On a firefighting robot, a smoke fan's water is tapped from the top of a horizontal supply pipe. This part connects the pipe to the fan's valve.
- Pipe: 304 stainless, 88.9 outside, 3.2 wall, with a 33 mm hole in its crown.
- Valve: G1 female thread, 20 deep, standing upright on the part; 96 tall, 1.3 kg, 25 mm passage.
- 7.2 L/s at 10 bar, 9 at the highest pressure of 16; permanently tight.
- Someone may pull on the valve's top with 200 N.
- Dirty water, left wet after use.
- 60 a year.

The joint must stay tight and wet for years, so the nipple is turned from 304 like the pipe and welded to it.

A 32.6 spigot centres it in the hole. The hole's edge drops 3.2 mm at the pipe's flanks, so the spigot is 5 long and still enters the wall there. The 38 mm shoulder rests on the crown and gives the weld a foot. Above it, 18 mm of plain body keeps the thread away from the weld's heat.

The G1 thread is 18 long, so the valve seats on the shoulder before the thread bottoms in its 20 mm socket. Neither a parallel thread nor bare metal on the shoulder is tight by itself, so anaerobic compound on the thread seals and locks the valve. The bore is 25, equal to the valve's passage, so the nipple adds no throttle.

The weakest section is the thread relief, 29.7 over 25. A 200 N pull 96 mm above it gives 19 N m and about 15 MPa.

CAD program (CadQuery, mm):

```python
"""Branch nipple."""

import cadquery as cq

G1 = 33.2
PITCH = {G1: 2.309}
WELD_PLAY = 0.4  # of a cut hole round what is welded into it
BRANCH_D = 33
NIPPLE_L = 18

spigot = BRANCH_D - WELD_PLAY

# male thread with its relief and chamfer
pitch = PITCH[G1]
root, relief = G1 - round(1.5 * pitch, 1), round(2 * pitch, 1)

result = (
    cq.Workplane("XY", origin=(0, 0, -5))
    .circle(spigot / 2).extrude(5)
    .faces("<Z").edges().chamfer(0.5)
    .faces(">Z").workplane().circle(38 / 2).extrude(NIPPLE_L)
    .faces(">Z").workplane().circle(root / 2).extrude(relief)
    .faces(">Z").workplane().circle(G1 / 2).extrude(NIPPLE_L - relief)
    .faces(">Z").edges().chamfer(round(0.7 * pitch, 1))
    .faces(">Z").workplane().hole(25)
)
```
